Please design the front end piece of a 750 W servo motor. All stations run back from the mounting face.

- Machine: 80 mm square flange, 70 h7 pilot 3 mm high, four M6 screws on a 90 mm circle, put in from behind.
- Motor frame: from 19 mm, 79.5 mm square, corners recessed to 25.5 from the axis, bore 74. A 3 mm dowel stands out 3.5 at x -16.8, y -36.6.
- Four M3 tie bolts come from the rear, at x -21.5, y 36 and every quarter turn, and reach to 12.3 mm.
- Ball bearing 42 x 12, front face at 4.5 mm. It must slide but not creep round; a wave spring fills the 1.5 mm ahead.
- Oil seal 32 x 5, flush with the pilot.
- Potted winding: 69.2 mm across from 16.7 mm, 74 from 23 mm.

The bearing brings 629 N sideways. IP65 at the frame joint; 50,000 a year.

At 50,000 a year a die pays, so the bracket is die-cast in A380 and turned from both sides wherever something fits.

The bearing's boss has a wall of about 4 mm. Eight ribs tie it to the outer wall and carry the 629 N, with pockets between them to keep the casting even. The pockets end 2.5 mm behind the mounting face, which leaves 5.5 mm of metal through the pilot. Cored holes lighten the lobes beside the corner recesses.

The bearing seat is 42.02 mm, so the ring can slide. A groove 1.34 deep takes an O-ring of 1.5 mm cord, whose squeeze stops the ring from creeping.

The spigot is 73.94 mm across and 3.5 long, with a groove 0.75 deep for a 1 mm O-ring. Its open mouth clears the potted winding. The M3 threads are 8.5 mm deep, so the bolts engage over 6.7 mm. Spot faces of 11 mm give the M6 heads a flat seat on the as-cast back of the flange.

The part in CadQuery (millimetres):

```python
"""Front bracket. z = 0 is the mounting face and +Z points forward, through the pilot: the brief's stations are negative z."""

from math import cos, radians, sin, tan
import cadquery as cq

FLANGE, FLANGE_T, FLANGE_R = 80, 8, 6
PILOT_D, PILOT_H = 70, 3
MOUNT_PCD, MOUNT_D, SPOT_D, SPOT_DEPTH = 90, 6.6, 11, 0.3
RECESS = 25.5
RECESS_R = 7
EDGE_R = 0.8
FRAME_FRONT = -19
SCREW_ALONG, SCREW_OUT = 21.5, 36
DRAFT, CORE_DRAFT, STOCK, LEAD_IN = 1, 2, 0.5, 0.5
M3 = 3
TIE_THREAD = 8.5
FRONT_BORE = 74
SPIGOT_H = 3.5
SPIGOT_WALL = 2
SPIGOT_PLAY = 0.06
FRONT_MOUTH = FRONT_BORE - 2 * SPIGOT_WALL
GROOVE_W = 1.5
GROOVE_DEPTH = 0.78
GROOVE_AT = 0.8
RIB, FRONT_RIBS, FRONT_WEB, FRONT_BOSS_D, FRONT_BOSS_END = 2.5, 8, 3, 50, -16
LOBE_CORE_AT, LOBE_CORE_D, LOBE_CORE_DEPTH, FACE_CORE_D, FACE_CORE_DEPTH = (16.8, 36.6), 3, 9, 5, 6.5
END_PIN_HOLE = 3.1
END_PIN_ROOM = 4.5
FRONT_BEARING = (20, 42, 12)
SEAL = (20, 32, 5)
SEAT_PLAY = 0.02
SEAL_LIP_D = 28
FRONT_FLOOR = -3
CREEP_AT = -11.5
CREEP_GROOVE = (1.35, 2)


def turned(x, y, angle):
    a = radians(angle)
    return x * cos(a) - y * sin(a), x * sin(a) + y * cos(a)


def around(x, y, count, start=0):
    return [turned(x, y, start + k * 360 / count) for k in range(count)]


TIE_BOLTS = around(-SCREW_ALONG, SCREW_OUT, 4)
CAP_SCREWS = around(SCREW_ALONG, SCREW_OUT, 4)
LOBE_CORES = around(*LOBE_CORE_AT, 4) + around(-LOBE_CORE_AT[0], LOBE_CORE_AT[1], 4)
MOUNT_HOLES = around(MOUNT_PCD / 2, 0, 4, 45)
END_PIN = turned(*LOBE_CORE_AT, 180)


def turning(points):
    """Round piece from its half section (radius, z)."""
    return cq.Workplane("XZ").polyline(points).close().revolve(360, (0, 0, 0), (0, 1, 0))


def pins(points, z, diameter, length, taper=0):
    """Round pins that start at z and narrow by the taper; a negative length runs down."""
    return cq.Workplane("XY", origin=(0, 0, z)).pushPoints(points).circle(diameter / 2).extrude(length, taper=taper)


def outline(width, recess):
    """The body's square with its four corner recesses."""
    half = width / 2
    corner = [(half, recess), (recess, recess), (recess, half)]
    points = [turned(x, y, angle) for angle in (0, 90, 180, 270) for x, y in corner]
    inner = cq.selectors.BoxSelector((-recess - 1, -recess - 1, -1), (recess + 1, recess + 1, 1))
    return (
        cq.Sketch()
        .polygon(points + points[:1])
        .vertices(">X or <X or >Y or <Y")
        .fillet(EDGE_R)
        .reset()
        .vertices(inner)
        .fillet(RECESS_R)
        .reset()
    )


def spigot(bore, face, way):
    """Outside of a bracket's spigot from its face to its tip: O-ring groove and lead-in."""
    r, root = (bore - SPIGOT_PLAY) / 2, bore / 2 - GROOVE_DEPTH
    steps = [(r, 0), (r, GROOVE_AT), (root, GROOVE_AT), (root, GROOVE_AT + GROOVE_W), (r, GROOVE_AT + GROOVE_W), (r, SPIGOT_H - LEAD_IN), (r - LEAD_IN, SPIGOT_H)]
    return [(x, face + way * z) for x, z in steps]


def lean(depth, angle=CORE_DRAFT):
    return depth * tan(radians(angle))


def front_casting():
    """The front bracket as it leaves the die, with stock on its fitting faces."""
    back, tip = FRAME_FRONT - STOCK, FRAME_FRONT - SPIGOT_H - STOCK
    seat, seal = FRONT_BEARING[1] / 2 - STOCK, SEAL[1] / 2 - STOCK
    face = cq.Workplane("XY", origin=(0, 0, STOCK))
    flange = cq.Sketch().rect(FLANGE, FLANGE).vertices().fillet(FLANGE_R).reset()
    casting = (
        face.placeSketch(flange)
        .extrude(-FLANGE_T - STOCK, taper=DRAFT)
        .faces("<Z")
        .edges()
        .fillet(EDGE_R)
    )
    body = (
        cq.Workplane("XY", origin=(0, 0, STOCK))
        .placeSketch(outline(FLANGE, RECESS + 0.3))
        .extrude(back - STOCK, taper=DRAFT)
    )
    casting = (
        casting.union(body)
        .union(pins([(0, 0)], STOCK, PILOT_D + 2 * (STOCK + lean(PILOT_H)), PILOT_H, CORE_DRAFT))
        .union(pins([(0, 0)], back, FRONT_BORE + 2 * (STOCK + lean(SPIGOT_H)), -SPIGOT_H, CORE_DRAFT))
    )
    # cored bearing and seal seats, and the open mouth of the spigot
    casting = casting.cut(turning([(0, tip), (FRONT_MOUTH / 2, tip), (FRONT_MOUTH / 2 - lean(FRONT_BOSS_END - tip), FRONT_BOSS_END), (seat, FRONT_BOSS_END),
                                   (seat - lean(FRONT_FLOOR - FRONT_BOSS_END, 1.5), FRONT_FLOOR - STOCK), (SEAL_LIP_D / 2 - STOCK, FRONT_FLOOR - STOCK),
                                   (SEAL_LIP_D / 2 - STOCK, PILOT_H - SEAL[2] + STOCK), (seal - lean(SEAL[2], 3), PILOT_H - SEAL[2] + STOCK),
                                   (seal, PILOT_H + STOCK), (0, PILOT_H + STOCK)]))
    # pockets between the ribs that tie the bearing boss to the wall
    pockets = cq.Sketch().circle(FRONT_MOUTH / 2 - 0.6).circle(FRONT_BOSS_D / 2, mode="s")
    for k in range(FRONT_RIBS // 2):
        pockets = pockets.rect(FLANGE, RIB, angle=k * 360 / FRONT_RIBS, mode="s")
    pockets = pockets.reset().vertices().fillet(2).reset()
    casting = casting.cut(
        cq.Workplane("XY", origin=(0, 0, FRONT_BOSS_END))
        .placeSketch(pockets)
        .extrude(-FRONT_WEB + STOCK - FRONT_BOSS_END, taper=CORE_DRAFT)
        .faces(">Z")
        .edges()
        .fillet(1)
    )
    # the lobes beside the recesses are cored from both faces
    return (
        casting.cut(pins(TIE_BOLTS + CAP_SCREWS, STOCK, FACE_CORE_D, -FACE_CORE_DEPTH, 3))
        .cut(pins(LOBE_CORES, back, LOBE_CORE_D, LOBE_CORE_DEPTH, 3))
        .cut(pins(MOUNT_HOLES, STOCK, MOUNT_D - 0.5, -FLANGE_T - STOCK, 3))
    )


FRONT_INSIDE = [(FRONT_BEARING[1] / 2 + 2 * LEAD_IN, FRONT_BOSS_END - LEAD_IN), ((FRONT_BEARING[1] + SEAT_PLAY) / 2, FRONT_BOSS_END + LEAD_IN),
                ((FRONT_BEARING[1] + SEAT_PLAY) / 2, FRONT_FLOOR), (SEAL_LIP_D / 2, FRONT_FLOOR), (SEAL_LIP_D / 2, PILOT_H - SEAL[2])]
SEAL_SEAT = [(SEAL[1] / 2 + LEAD_IN, PILOT_H), (SEAL[1] / 2, PILOT_H - LEAD_IN), (SEAL[1] / 2, PILOT_H - SEAL[2]), (SEAL_LIP_D / 2, PILOT_H - SEAL[2])]
PILOT = [(PILOT_D / 2 - LEAD_IN, PILOT_H), (PILOT_D / 2, PILOT_H - LEAD_IN), (PILOT_D / 2, 0)]

tip, far = FRAME_FRONT - SPIGOT_H, FLANGE
# what the lathe leaves: mounting face, pilot, seal seat, bearing seat, spigot and frame seat
bracket = front_casting().intersect(
    turning([*PILOT, (far, 0), (far, FRAME_FRONT), *spigot(FRONT_BORE, FRAME_FRONT, -1), (FRONT_BOSS_D / 2, tip),
             *FRONT_INSIDE, *SEAL_SEAT[-2::-1]])
)
# groove for the O-ring that keeps the sliding bearing from creeping round
bracket = bracket.cut(pins([(0, 0)], CREEP_AT - CREEP_GROOVE[1] / 2, FRONT_BEARING[1] + 2 * CREEP_GROOVE[0], CREEP_GROOVE[1]))
bracket = (
    bracket.cut(pins(MOUNT_HOLES, 0, MOUNT_D, -FLANGE_T))
    .cut(pins(MOUNT_HOLES, -FLANGE_T, SPOT_D, SPOT_DEPTH))
    .cut(pins([END_PIN], FRAME_FRONT, END_PIN_HOLE, END_PIN_ROOM))
    .cut(pins(TIE_BOLTS, FRAME_FRONT, M3, TIE_THREAD))
    .cut(pins(TIE_BOLTS, FRAME_FRONT, 2.5, TIE_THREAD + 2))
)

result = bracket
```
